An eccentric drives the piston of a grease pump at 21 rpm. Put a loose part between them, so that the piston's face is rolled on and not rubbed.

It runs on the eccentric's journal, 29.95 mm in diameter, whose centre is 4.5 mm from the shaft's axis. Below it is the eccentric's flange. A circlip sits above, and the gap between the two is at least 12.1 mm. The piston's axis lies 6 mm above the flange.

The piston has a hardened, flat head of 17 mm, held against this part by a spring. Its face has to move between 15.5 and 24.5 mm from the shaft's axis. At 352 bar on a 6 mm piston the push is 995 N, once a turn.

Everything runs in the pumped NLGI 2 grease, at -20 to 60 °C. Quantity: 2,000 a year.

A plain ring does the job: the journal turns inside it while its outside rolls on the piston.

The piston's positions set the outside. At 15.5 mm the eccentric points away, so the radius is 15.5 + 4.5 = 20 mm and the diameter 40 mm. The bore is 30 mm, which leaves 0.05 mm of play for grease on the journal.

A height of 12 mm uses the gap and still leaves 0.1 mm, so the ring turns freely. It is also centred on the piston.

The round outside meets a flat face along a 12 mm line. For 995 N and a radius of 20 mm, Hertz's formula gives about 390 MPa. Soft steel would wear there, so I take 100Cr6 hardened to 60 HRC. In the bore the load spreads to about 3 MPa.

The ring is turned from bearing tube, which wastes little steel, then hardened and ground all over to remove distortion.

CAD program (OpenSCAD, mm):

```openscad
// Cam ring.

$fn = 96;

JOURNAL_D = 30;
RING_D = 40;
RING_H = 12;
eps = 0.01;

module ring(bore, outside, height) {
    difference() {
        cylinder(d = outside, h = height);
        translate([0, 0, -eps])
            cylinder(d = bore, h = height + 2 * eps);
    }
}

ring(JOURNAL_D, RING_D, RING_H);
```
